- Face of a 1U power module: lets in 13.3 l/s of air, shows lamps, stops two latch levers.
- Datum: x from middle, y 0 at the steel fan bracket behind, z from underside; mm. Bay 264 x 44.45; depth up to 10 forward.
- Bracket: screws at x ±117, z 10 and 33; fan bores 37.4 at x -58.2, 6.3, 70.8, z 21.5; foam strips 3 thick at x -81.7 and 94.3, to be pressed to 2. Fan screws, 16 to either side of each bore's middle and 16 above and below it, stick out forward to y -6. Top edge cut down to z 39.5 from x ±104 to ±113, to let hooks through to the cover.
- Levers: 4 wide at x ±125.5, swinging forward and down; slots needed up to z 40. Shut, they rest at y -1.5, z 21 to 27.
- Light pipes: 2.8 round at x -109.7, z 12, 21.5, 31; eight 2.6 square at x -90, z 7.5 to 35.5.
- Indicator board: front face y -2.1, screws x -100, z 8 and 35.
- Cover: slots 7.6 x 3 at x ±108, y 3.3, underside z 42.
- 20,000 yearly.

So many small features in one face suit injection moulding, here in flame-retardant PC-ABS with 2 mm walls and about 1 degree of draft. The panel is 263 x 43 and 9 deep, which leaves 0.5 mm a side in the bay.

The grille spans all three fans: a round-ended field 170 x 35 of hexagons 5 mm across flats, with 1 mm webs. Whole cells are 68% open. The field is sunk 1 mm and thickened behind, so its webs are 1.5 deep.

Slots 6.2 wide, open at the bottom, let the levers swing. A 1.5 mm tie crosses each slot at the back as the lever's stop, and the steel bracket behind it takes the push.

Two ribs end 2 mm short of the bracket and squeeze the foam. Bosses take self-tapping screws for bracket and indicator board. Two hooks reach back into the cover's slots and end 0.1 mm below its top. Shallow marks beside the square windows grow with the load.

The model, in CadQuery:

```python
"""Front panel."""

import math
import cadquery as cq

H = 43
T = 1
FAN_X0 = 6.3
HOOK_X, HOOK_W, HOOK_Y, HOOK_L = 108, 7, 3.3, 2.4
CELL_COLUMN = 5.28
CELL_ROW = 6
PANEL_W, PANEL_D, WALL, DRAFT = 263, 9, 2, 1
GRILLE_L, GRILLE_H, GRILLE_SUNK, GRILLE_CELL = 170, 35, 1, 5
LAMP_X, LAMP_D, LAMP_Z = -109.7, 2.8, [H / 2 + k * 9.5 for k in (1, 0, -1)]
BAR_X, BAR_W, BAR_Z = -90, 2.6, [H / 2 + (k - 3.5) * 4 for k in range(8)]
TICK_X, TICK_DEPTH = -86.5, 0.3
BOSSES = [(s * 117, z) for s in (-1, 1) for z in (10, 33)]
CARD_Y = -2.1
CARD_SCREWS = [(-100, H / 2 + s * 13.5) for s in (-1, 1)]
SEAL_X = [FAN_X0 + s * (GRILLE_L / 2 + 3) for s in (-1, 1)]
SEAL_GAP = 2
LEVER_X = 125.5
SLOT_W = 6
SLOT_TOP = 40
TIE_T = 1.5
TIE_Z = (21, 27)


def front(y):
    """A workplane across the module: x to the right, z up, extruding toward the front."""
    return cq.Workplane("XZ", origin=(0, y, 0))


def honeycomb(x0, top, columns):
    return [(x0 + k * CELL_COLUMN, top - (j + k % 2 / 2) * CELL_ROW) for k in range(-columns, columns + 1) for j in range(6)]


def rounded_rect(width, height, radius):
    """A rounded rectangle centred on the panel's height."""
    return cq.Sketch().push([(0, H / 2)]).rect(width, height).reset().vertices().fillet(radius).reset()


def make_panel_blank():
    return (
        front(0)
        .placeSketch(rounded_rect(PANEL_W, H, 2))
        .extrude(PANEL_D, taper=DRAFT)
        .faces("<Y")
        .edges()
        .fillet(1.2)
    )


def grille_cells():
    """Cells of the honeycomb, trimmed to the round-ended field."""
    depth = WALL + GRILLE_SUNK
    field = front(-PANEL_D).moveTo(FAN_X0, H / 2).slot2D(GRILLE_L - 0.6, GRILLE_H - 0.6).extrude(-depth)
    cells = (
        front(-PANEL_D)
        .pushPoints(honeycomb(FAN_X0, H / 2 + 3 * CELL_ROW, 16))
        .polygon(6, GRILLE_CELL / math.cos(math.pi / 6))
        .extrude(-depth)
        .intersect(field)
    )
    return cells.solids().filter(lambda cell: cell.Volume() > 8 * depth)


face, inside = -PANEL_D, WALL - PANEL_D
room = PANEL_D - WALL

panel = make_panel_blank()
spread = 2 * room * math.tan(math.radians(DRAFT))
lever_walls = (  # walls beside the levers, widest at the front
    front(inside)
    .pushPoints([(s * (LEVER_X + 3), 0) for s in (-1, 1)])
    .rect(6 + SLOT_W + 1.2 * WALL + spread, 2 * TIE_Z[1] + spread)
    .extrude(-room, taper=DRAFT)
)
pocket = (
    front(0)
    .placeSketch(rounded_rect(PANEL_W - 2 * WALL, H - 2 * WALL, 1))
    .extrude(room, taper=DRAFT)
    .cut(lever_walls)
)
panel = panel.cut(pocket)

# the grille's back
panel = panel.union(
    front(inside).moveTo(FAN_X0, H / 2).slot2D(GRILLE_L + 2, GRILLE_H + 1.6).extrude(-GRILLE_SUNK / 2)
)
panel = panel.cut(
    front(face).moveTo(FAN_X0, H / 2).slot2D(GRILLE_L + 0.4, GRILLE_H + 0.4).extrude(-GRILLE_SUNK, taper=10)
)

panel = panel.cut(
    front(face)
    .pushPoints([(LAMP_X, z) for z in LAMP_Z])
    .circle(LAMP_D / 2 + 0.1)
    .pushPoints([(BAR_X, z) for z in BAR_Z])
    .rect(BAR_W + 0.2, BAR_W + 0.2)
    .extrude(-WALL - GRILLE_SUNK)
)

# the load bar's scale
ticks = front(face)
for k, z in enumerate(BAR_Z):
    length = 1.4 + 0.3 * k
    ticks = ticks.moveTo(TICK_X + length / 2, z).rect(length, 2.4)
panel = panel.cut(ticks.extrude(-TICK_DEPTH))

# ribs for the fan seals
panel = panel.union(
    front(inside)
    .pushPoints([(x, H / 2) for x in SEAL_X])
    .rect(1.4, H - WALL)
    .extrude(SEAL_GAP - room, taper=DRAFT)
)

# ribs that tie the bosses to the rim
panel = panel.union(
    front(inside)
    .pushPoints([(x, z + math.copysign(5, z - H / 2)) for x, z in BOSSES])
    .rect(0.6 * WALL, 7)
    .extrude(0.5 - room, taper=DRAFT)
)

for points, d, top in ((BOSSES, 2.9, 0), (CARD_SCREWS, 2.2, CARD_Y)):
    for x, z in points:
        panel = panel.union(
            cq.Solid.makeCone(d + 0.15, d, room + top, cq.Vector(x, inside, z), cq.Vector(0, 1, 0))
        )
    panel = panel.cut(front(top).pushPoints(points).circle(0.4 * d).extrude(room + top + 0.6))

for s in (-1, 1):
    panel = panel.union(
        front(inside)
        .moveTo(s * HOOK_X, H - T - 0.9)
        .rect(HOOK_W + 0.2, 1.8)
        .extrude(-room - HOOK_Y - HOOK_L / 2, taper=DRAFT / 2)
    )
    panel = panel.union(
        cq.Workplane("XY", origin=(s * HOOK_X, HOOK_Y, H - 0.1 - (T + 0.4)))
        .box(HOOK_W - 0.2, HOOK_L, T + 0.4, centered=(True, True, False))
    )
    panel = panel.cut(
        front(face)
        .moveTo(s * LEVER_X, 0)
        .rect(SLOT_W + 0.16, 2 * SLOT_TOP)
        .extrude(-PANEL_D, taper=DRAFT / 2)
    )
    panel = panel.union(
        cq.Workplane("XY", origin=(s * LEVER_X, -TIE_T / 2, TIE_Z[0]))
        .box(SLOT_W + 1, TIE_T, TIE_Z[1] - TIE_Z[0], centered=(True, True, False))
    )

panel = panel.cut(grille_cells(), clean=False)

result = panel
```
